Two carbon plates, each 3 mm thick, form the hub of a heavy-lift multicopter, with their inner faces 51 mm apart. Six arms press inward on the upper plate with 2.7 kN each in hover and twice that in gusts, and its middle could buckle, so it must be tied to the lower plate at (±48, ±48) mm from the centre. Both plates have 4.5 mm holes there for M4 x 10 button screws. The hub is covered but not sealed, every gram counts, and 400 of these parts are needed a year.

Buckling moves the plate up or down, so the part must both push and pull. A round post screwed at each end does this with little weight.

It is cut from 8 mm bright 6061-T6 bar, faced on the lathe to 51 mm and anodised. Length is the size that matters, because a short post would pull the plate out of flat. The diameter leaves 2 mm of metal round the M4 thread.

Each end is tapped 9 mm deep. The screw passes 3 mm of plate and enters 7 mm, so it can't bottom before its head clamps. Small 0.2 mm chamfers take off the burrs and leave nearly the whole end face to bear on the carbon.

CAD program (build123d, mm):

```python
"""Hub spacer."""

from build123d import *

M4 = 4
LEAD_IN = 0.4
DECK = 25.5  # to each plate's inner face
SPACER_D = 8
POST_TAP_DEPTH = 9
UP = (Align.CENTER, Align.CENTER, Align.MIN)
d = SPACER_D
length = 2 * DECK
thread = M4
depth = POST_TAP_DEPTH

with BuildPart() as pin:
    Cylinder(d / 2, length, align=UP)
    chamfer(pin.edges().filter_by(GeomType.CIRCLE), LEAD_IN / 2)
    with Locations(Plane.XY.offset(length), -Plane.XY):
        Hole(thread / 2, depth)

result = pin.part
```
